This piece joins the turning output of an upper-arm drive to the cast elbow housing above it. Heights are from the output plate's outer face, upward.

- Output plate: 84.9 mm across, 4 mm thick, with a central boss 48 mm across and 5 mm high. Sixteen M4 screws on a 77 mm circle and a 4 mm dowel, 11.25° from a screw, come through it; the dowel stands 4 mm out.
- The fixed tube's end lies 6 mm below the datum.
- Housing neck: bore 125 mm, ceiling at 28 mm, wall 4.5 mm. Eight M4 screws and four 5 mm dowels enter radially at 1.5 mm. One of these screws is in line with the plate screw from which the plate's dowel is measured. The first dowel is at 67.5° from it, the rest at 90° steps; both angles run anticlockwise, seen from above.
- Two windows in the neck, from 8.5 to 26.5 mm, must be closed from inside and look dark.
- The joint at the ceiling must keep out drips.
- Emergency stop: 369 Nm about the axis, or about 460 Nm of bending.
- Cables pass through the middle.
- 60 a year.

Everything here is round about one axis, so I turn it from 6061-T6 bar, drill it and anodise it black for the windows.

A 7 mm floor takes the sixteen output screws. Round it the metal reaches 3 mm down over the output plate, in an 85 mm recess that centres the hub. The outer ring is therefore 10 mm high, enough to bury the radial threads and dowels. In bending, one pair of dowels may take it all: 460 / 0.125 = 3.7 kN each, or about 94 MPa on 5 × 7.8 mm of aluminium, which 6061-T6 bears.

Above the floor only a thin rim, about 3.5 mm, rises to the ceiling and closes the windows. A rebate in its top outer edge, 1.1 mm deep, holds a 1.5 mm O-ring against the ceiling with a quarter of squeeze. The centre is open at 50 mm, for the boss and the cables.

The model, in build123d:

```python
"""Elbow hub. z = 0 is the gear's output face, 4 mm under the output plate's outer face; +z is up."""

import math
from dataclasses import dataclass
from build123d import *

BASE_ZERO = -90  # axis 1 has its zero square to the connectors
LEAD = 0.5  # lead-in chamfer
LINK_SLIP = 0.1  # off the diameter of a spigot that centres a link, H7/e7
PITCH = {3: 0.5, 4: 0.7, 5: 0.8, 6: 1}
CLEAR = {3: 3.4, 4: 4.5, 5: 5.5, 6: 6.6, 12: 13.5}
SINK = 0.3  # countersunk heads lie so far under the face
DOWN = (Align.CENTER, Align.CENTER, Align.MAX)
OUT_BOLTS = 16
DOWEL_AT = 180 / OUT_BOLTS
PILOT = 3  # depth of the recess that takes an output plate
PROUD = 2  # a gear's output stands so far out of its wall
SEAL_WIDTH = 4
WAVE_HUB, WAVE_RECESS = 3, 2.5  # behind a wave generator's cam, and in its front for the retaining ring
RING_GROOVE = 0.9
SHIELD_FLANGE = 2.5
SHIELD_STEP = 1.5
MOTOR_WALL = 6
PLATE_SPIGOT = 1.5
LEAD_HOLE = {"motor": 6, "thermistor": 4}  # in the motor housing
OUTLET_HIGH, OUTLET_LONG = 2, 3  # where the lead leaves a resolver; this block clocks it in the slot
BUNDLE_HIGH = 12


@dataclass
class Drive:
    """One size of drive. Its axis is z, the output looks along +z, and the gear's output face is z = 0."""
    name: str
    size: int  # of the strain wave gear
    reduction: int
    efficiency: float
    gear_d: float
    gear_long: float
    gear_circle: float
    gear_pilot: float
    out_d: float
    out_long: float
    out_circle: float
    spline_d: float
    screw: int
    mount_screw: int  # lengths of the screws in the outer ring, the output and the motor flange
    out_screw: int
    hold_screw: int
    wave_long: float
    shaft_d: float
    shaft_bore: float
    nose_d: float  # where the output plate's seal runs on the shaft
    nose_seal_d: float
    key: int
    key_long: tuple  # under the wave generator, under brake hub and resolver
    bearing: str
    bearing_d: float
    bearing_wide: float
    seal_d: float
    out_seal_d: float
    flange: float
    stator_d: float
    stator_bore: float
    stack: float
    end_turn: float  # of coils that are each wound on one tooth
    brake_d: float
    brake_long: float
    resolver_d: tuple  # on the rotor shaft, on the cable tube
    resolver_gap: tuple  # diameters of their air gaps
    resolver_long: float
    cup_d: float
    cup_floor: float
    tube_d: float
    tube_bore: float
    plate: float
    floor: float  # of the link under the output screws
    cord: float  # of the O-rings
    motor_nm: float  # for long, shut and uncooled: 16 kPa at the air gap
    brake_nm: float
    mean_nm: float  # the gear's limits: mean, repeated peak, and in an emergency stop
    peak_nm: float
    stop_nm: float
    cable: float  # diameters of the power cable and of the motor's lead
    lead: float
    saddle: tuple  # on a pitch drive's cup: width of the bundle, height of the base

    def __post_init__(self):
        self.ratio = self.reduction + 1  # the flexspline is held
        self.rated_nm = min(int(self.efficiency * self.ratio * self.motor_nm), self.mean_nm)
        self.wall = self.out_long - PROUD
        self.wave_z = -2.5
        self.wave_back = self.wave_z - self.wave_long - WAVE_HUB
        self.wave_ring = self.wave_z - WAVE_RECESS
        self.nose_seal_z = SEAL_WIDTH - PLATE_SPIGOT
        self.nose_z, self.tube_z = self.nose_seal_z + 0.5, self.nose_seal_z + 1
        self.web_z = -self.gear_long - 1.5
        self.bearing_z = self.web_z + self.bearing_wide
        self.seal_z = self.bearing_z + 1.5
        self.stack_z = self.web_z - 0.5 - self.end_turn
        self.stack_back = self.stack_z - self.stack
        self.shield_z = self.stack_back - self.end_turn - 1
        self.brake_z = self.shield_z - self.bearing_wide - 2
        self.hub_z = self.brake_z - 1
        self.cup_z = self.brake_z + SHIELD_STEP
        self.motor_back = self.cup_z + SHIELD_FLANGE
        self.brake_back = self.brake_z - self.brake_long
        self.resolver_z = (self.brake_back - 1, self.brake_back - 3.5 - self.resolver_long)
        self.resolver_back = tuple(z - self.resolver_long for z in self.resolver_z)
        self.bush_z = self.resolver_back[1] - 1.5
        self.back = self.bush_z - self.cup_floor
        self.seat_d = self.shaft_d - 2
        self.key_z = ((self.wave_ring + self.wave_back) / 2, self.resolver_back[0] + 1 + self.key_long[1] / 2)
        self.shaft_grooves = ((self.seat_d, self.wave_ring + RING_GROOVE), (self.shaft_d, self.bearing_z + RING_GROOVE),
                              (self.seat_d, self.resolver_back[0]))  # the diameter that each is cut in, and its front flank
        self.rotor_bore = self.shaft_d + 2
        self.motor_d = self.stator_d + 2 * MOTOR_WALL
        self.motor_circle = self.stator_d + MOTOR_WALL
        self.brake_circle = self.brake_d - 7
        self.tube_body, self.bush_d = self.tube_d + 1, self.tube_d + 3
        self.boss_d = self.nose_seal_d + 6
        self.dowel_long, self.ring_dowel = 4 * self.screw, 2 * self.screw + 2  # in the gear's output, in its fixed ring
        self.dowel_hole = self.screw + 0.5  # blind, so that the dowel is shut in
        self.rings = (self.spline_d + 3 + (self.size > 17) * 2, self.gear_pilot + 3)  # bores of the O-rings, front and back
        self.slot_floor, self.slot_end = self.resolver_d[1] / 2 - 1, self.resolver_z[1] - 1 - OUTLET_LONG
        outlets = [(d / 2 + OUTLET_HIGH, z - 1 - OUTLET_LONG / 2, self.cup_d / 2) for d, z in zip(self.resolver_d, self.resolver_z)]
        self.leads = {**dict.fromkeys(LEAD_HOLE, (self.stator_d / 2 - 2, self.stack_back - self.lead / 2 - 0.25, self.motor_d / 2)),
                      "brake": (self.brake_d / 2, self.brake_back + 4, self.brake_d / 2 + 2.5),
                      "motor resolver": outlets[0], "output resolver": outlets[1]}  # r and z where each begins, and the wall that it passes


LARGE = Drive("Large", size=32, reduction=100, efficiency=0.7, gear_d=142, gear_long=42, gear_circle=132, gear_pilot=112, out_d=110, out_long=14, out_circle=100, spline_d=81,
              screw=5, mount_screw=45, out_screw=20, hold_screw=20, wave_long=14,
              shaft_d=40, shaft_bore=31, nose_d=35, nose_seal_d=42, key=3, key_long=(12, 20),
              bearing="6708", bearing_d=50, bearing_wide=6, seal_d=50, out_seal_d=118, flange=11,
              stator_d=110, stator_bore=80, stack=27, end_turn=3.5, brake_d=90, brake_long=16,
              resolver_d=(66, 58), resolver_gap=(47, 40), resolver_long=8, cup_d=80, cup_floor=5,
              tube_d=29, tube_bore=26, plate=4, floor=8, cord=1.5,
              motor_nm=4.2, brake_nm=4, mean_nm=281, peak_nm=433, stop_nm=841, cable=5, lead=3.5, saddle=(25, 8))
MEDIUM = Drive("Medium", size=25, reduction=100, efficiency=0.7, gear_d=110, gear_long=34, gear_circle=102, gear_pilot=86, out_d=85, out_long=11, out_circle=77, spline_d=62,
               screw=4, mount_screw=35, out_screw=20, hold_screw=16, wave_long=11,
               shaft_d=35, shaft_bore=27, nose_d=32, nose_seal_d=42, key=3, key_long=(10, 20),
               bearing="6707", bearing_d=44, bearing_wide=5, seal_d=45, out_seal_d=91, flange=8,
               stator_d=82, stator_bore=60, stack=23, end_turn=3, brake_d=72, brake_long=15,
               resolver_d=(58, 52), resolver_gap=(42, 35), resolver_long=8, cup_d=68, cup_floor=5,
               tube_d=25, tube_bore=22, plate=4, floor=7, cord=1.5,
               motor_nm=2, brake_nm=1.8, mean_nm=140, peak_nm=204, stop_nm=369, cable=4.5, lead=3, saddle=(18, 5))
CAP_THICK, CAP_SEAT = 1.5, 12
CAP_PLAY, CAP_GAP = 0.35, 0.6  # round a spun cap's seat, and behind its rim
CAP_GLAND = 2
CAP_GROOVE = 3.2
CAP_LAND = 1.5
NECK_DOWELS, NECK_DOWEL, NECK_DOWEL_LONG = 4, 5, 12  # radial dowels carry a neck's torque and bending; housing and hub are reamed for them as a pair
HUB_RIM, NECK_CORD, NECK_REBATE = 3.5, 1.5, 2  # an O-ring in a rebate of the hub's rim seals against the neck's ceiling, a quarter squeezed
CLAMP_WINDOW = (18, BUNDLE_HIGH)
CLAMP_BASE = 3


@dataclass
class Pitch:
    """A pitch joint about y, with its cover toward -y. The housing stands on the roll drive below (-z); the bracket carries the next link (+z)."""
    name: str
    drive: Drive
    wall: float
    # housing
    radius: float
    boss: float  # radius on the gear's side
    front: float
    back: float
    sides: tuple
    foot: float  # half width where the flanks meet the neck
    neck_d: float
    neck_top: float
    neck_bottom: float
    neck_screws: int
    neck_screw: int  # length
    windows: tuple  # degrees round the neck
    window_wide: float
    window_high: float
    cap_end: float
    cap_corner: float
    # bracket
    cheek: float  # radius
    cheek_half: float
    cheek_end: float
    cheek_corner: float
    skirt: float
    rim: float
    block: float  # half width
    root: tuple  # the block's underside, (r, z) from the axis outward
    top: float
    pilot_d: float
    link_circle: float
    link_screws: int
    way: tuple  # the cables' window in the cheek: its width and its upper edge
    bundle_y: float  # where the cables run under the cover
    clamp_z: float
    # cover
    cover_face: float
    cover_thick: float  # drawn from 3 mm sheet
    cover_corner: float
    cover_screw: int
    cover_screws: tuple
    cap_screw_at: float = 45  # degrees from level, to each of four; the block leaves them free
    buffer: tuple = ()  # r and z where the block would meet the link below, and the lean of its face there
    flank_fillet: float = 0  # cast, where the housing's flanks stand on its neck
    cheek_thick: float = 6  # between the ribs under the cover
    skirt_corner: float = 0  # cast, where the skirt's inside runs into the block

    def __post_init__(self):
        s = self.drive
        self.gear_y = self.front - PROUD
        self.plate_y = self.gear_y - s.plate
        self.inner = self.plate_y + PILOT
        self.seat_y = self.plate_y - s.floor
        self.floor_y = min(self.inner - self.cheek_thick, -self.block) if self.rim < self.seat_y else self.rim
        self.parting = max(-self.block, self.inner - 3) if self.rim < self.seat_y else -self.block
        self.hub_d = self.neck_d - 2 * self.wall
        self.ceiling = self.neck_top - 4
        self.neck_ring_d, self.neck_ring_z = self.hub_d - 2 * NECK_REBATE, self.ceiling - 0.75 * NECK_CORD  # the rebate's wall and floor
        self.tube_top = self.neck_bottom - 1
        self.roll_z = self.tube_top + PROUD
        self.screw_z = self.neck_bottom + 4.5 + s.screw / 2
        self.window_z = (self.ceiling - 1.5 - self.window_high, self.ceiling - 1.5)
        self.room = self.radius - CAP_THICK - self.wall
        self.cap_seat_r = self.radius - CAP_THICK - CAP_PLAY
        self.cap_deep = self.cap_end - self.back - CAP_GAP
        self.cap_screw_y = self.back + CAP_SEAT / 3
        self.cap_screws = (self.cap_screw_at, 180 - self.cap_screw_at, 180 + self.cap_screw_at, -self.cap_screw_at)
        self.cap_ring_r = self.radius - CAP_THICK - CAP_GLAND
        self.cap_ring_y = self.back + CAP_SEAT - CAP_LAND - CAP_GROOVE / 2
        self.dowels_at = steps(NECK_DOWELS, 1.5 * 360 / self.neck_screws)
        self.gauge_at = 90 + 180 / self.neck_screws
        self.clamp_y = self.bundle_y + CLAMP_WINDOW[1] / 2 + CLAMP_BASE


def steps(number, start=0):
    return [start + 360 * k / number for k in range(number)]


def mirrored(*spots):
    return tuple(dict.fromkeys((side * x, z) for x, z in spots for side in (1, -1)))


SHOULDER = Pitch("Shoulder", LARGE, wall=5, radius=85, boss=80, front=-65, back=62, sides=(-50, 56), foot=56,
                 neck_d=160, neck_top=-112, neck_bottom=-166, neck_screws=12, neck_screw=12, windows=(0, 90, 180, 270), window_wide=88, window_high=27,
                 cap_end=92, cap_corner=18, cap_screw_at=25, flank_fillet=16,
                 cheek=91, cheek_half=82, cheek_end=146, cheek_corner=16, skirt=-53, skirt_corner=30, rim=-82, block=75, root=((0, 91), (75, 101)), top=158,
                 pilot_d=128, link_circle=142, link_screws=12, way=(38, 134), bundle_y=-94, clamp_z=76,
                 cover_face=-105, cover_thick=2.6, cover_corner=14, cover_screw=4, cover_screws=mirrored((70, -10), (66, 58), (61, 125)))
ELBOW = Pitch("Elbow", MEDIUM, wall=4.5, radius=66, boss=66, front=-67, back=50, sides=(-47, 47), foot=47,
              neck_d=134, neck_top=-78, neck_bottom=-115, neck_screws=8, neck_screw=12, windows=(0, 180), window_wide=76, window_high=18,
              cap_end=75, cap_corner=9, flank_fillet=8,
              cheek=74, cheek_half=70, cheek_end=172, cheek_corner=12, cheek_thick=8, skirt=-70, rim=-84, block=73, root=((0, 124), (27, 131), (73, 180)), top=192,
              pilot_d=124, link_circle=138, link_screws=8, way=(33, 164), bundle_y=-92, clamp_z=85,
              cover_face=-105, cover_thick=2.6, cover_corner=10, cover_screw=4, cover_screws=mirrored((55, -16), (56, 60), (53, 154)),
              buffer=(58, 164, 133.2))
STOP_AT = 105
DOG_R = 106
DOG_GAP = 4
DOG_SCREW, DOG_SCREWS, DOG_SCREW_Z, DOG_THREAD = 5, 20, -6.5, 10  # two screws hold the dog, and two the bracket
DOG_DOWEL = 6
DOG_DOWEL_DEEP = 10
FLIP = Rot(0, 180, 0)


def polar(r, degrees):
    return r * math.cos(math.radians(degrees)), r * math.sin(math.radians(degrees))


def ring(circle, number, z=0, start=0, under=False):
    """Places on a bolt circle, looking up, or down if under."""
    return [Pos(*polar(circle / 2, start + 360 * k / number), z) * (FLIP if under else Location()) for k in range(number)]


def spokes(radius, z, angles):
    """Places on a cylinder, looking outward."""
    return [Rot(0, 0, a) * Pos(radius, 0, z) * Rot(0, 90, 0) for a in angles]


def chamfered(points):
    """An outline of (r, z) or (r, z, chamfer), with its chamfers drawn out."""
    out = []
    for before, here, after in zip(points[-1:] + points[:-1], points, points[1:] + points[:1]):
        if len(here) == 2:
            out.append(here)
            continue
        for other in (before, after):
            share = here[2] / math.dist(here[:2], other[:2])
            out.append((here[0] + (other[0] - here[0]) * share, here[1] + (other[1] - here[1]) * share))
    return out


def section(points, plane=Plane.XZ):
    """The half section of a round piece."""
    with BuildSketch(plane) as sketch:
        Polygon(*chamfered(points), align=None)
    return sketch.sketch


def bore(d, depth, over=0):
    """over: how far above a curved face the cut begins."""
    with Locations((0, 0, over)):
        Cylinder(d / 2, depth + over, align=DOWN, mode=Mode.SUBTRACT)


def tapped(size, depth, over=0):
    """A blind thread, with the tap drill three pitches deeper."""
    bore(size, depth, over)
    bore(size - PITCH[size], depth + 3 * PITCH[size])


def neck_pins(j, radius, z):
    return spokes(radius, z, j.dowels_at)


def dog_screws(r=None, face=DOG_R):
    """Where the screws of the stop's dog or bracket enter its face, or a cylinder of radius r behind it."""
    x = math.sqrt(r ** 2 - (DOG_SCREWS / 2) ** 2) if r else face
    return [Pos(x, side * DOG_SCREWS / 2, DOG_SCREW_Z) * Rot(0, 90, 0) for side in (1, -1)]


def dog_dowel(r):
    return spokes(r, DOG_SCREW_Z, [0])[0]


SEAM = SHOULDER.neck_bottom - 0.5
LUG = Rot(0, 0, STOP_AT - BASE_ZERO + 180) * Pos(0, 0, SEAM + DOG_GAP / 2) * Rot(180, 0, 0)  # place of the stop dog on the shoulder's neck; the elbow has none


def hub_section(j):
    """In the frame of the roll drive's output."""
    s = j.drive
    under, floor, top, rim = s.plate - PILOT, s.plate + s.floor, j.ceiling - j.roll_z, (j.hub_d - LINK_SLIP) / 2
    inside, wall, ledge = j.hub_d / 2 - HUB_RIM, j.neck_ring_d / 2, j.neck_ring_z - j.roll_z
    return [(s.boss_d / 2 + 1, floor, LEAD), (inside, floor), (inside, top, 0.3), (wall, top), (wall, ledge), (rim, ledge, 0.3), (rim, under, LEAD),
            (s.out_d / 2, under, LEAD), (s.out_d / 2, s.plate), (s.boss_d / 2 + 1, s.plate, LEAD)]


def hub_thread(j):
    return j.neck_screw + SINK - j.wall + 1.2


def hub_pin(j):
    return NECK_DOWEL_LONG + SINK - j.wall + 0.2


j = ELBOW

s = j.drive
with BuildPart() as part:
    revolve(section(hub_section(j)), Axis.Z)
    with Locations(ring(s.out_circle, OUT_BOLTS, s.plate + s.floor)):
        bore(CLEAR[s.screw], s.floor)
    with Locations(ring(s.out_circle, 1, s.plate, DOWEL_AT, under=True)):
        bore(s.screw, s.dowel_hole)
    with Locations(spokes(j.hub_d / 2, j.screw_z - j.roll_z, steps(j.neck_screws))):
        tapped(s.screw, hub_thread(j), 1)
    with Locations(neck_pins(j, j.hub_d / 2, j.screw_z - j.roll_z)):
        bore(NECK_DOWEL, hub_pin(j), 1)
    if j is SHOULDER:
        with Locations([Pos(0, 0, -j.roll_z) * LUG * p for p in dog_screws(j.hub_d / 2)]):
            tapped(DOG_SCREW, DOG_THREAD, 1)
        with Locations(Pos(0, 0, -j.roll_z) * LUG * dog_dowel(j.hub_d / 2)):
            bore(DOG_DOWEL, DOG_DOWEL_DEEP - j.wall, 1)

result = part.part
```
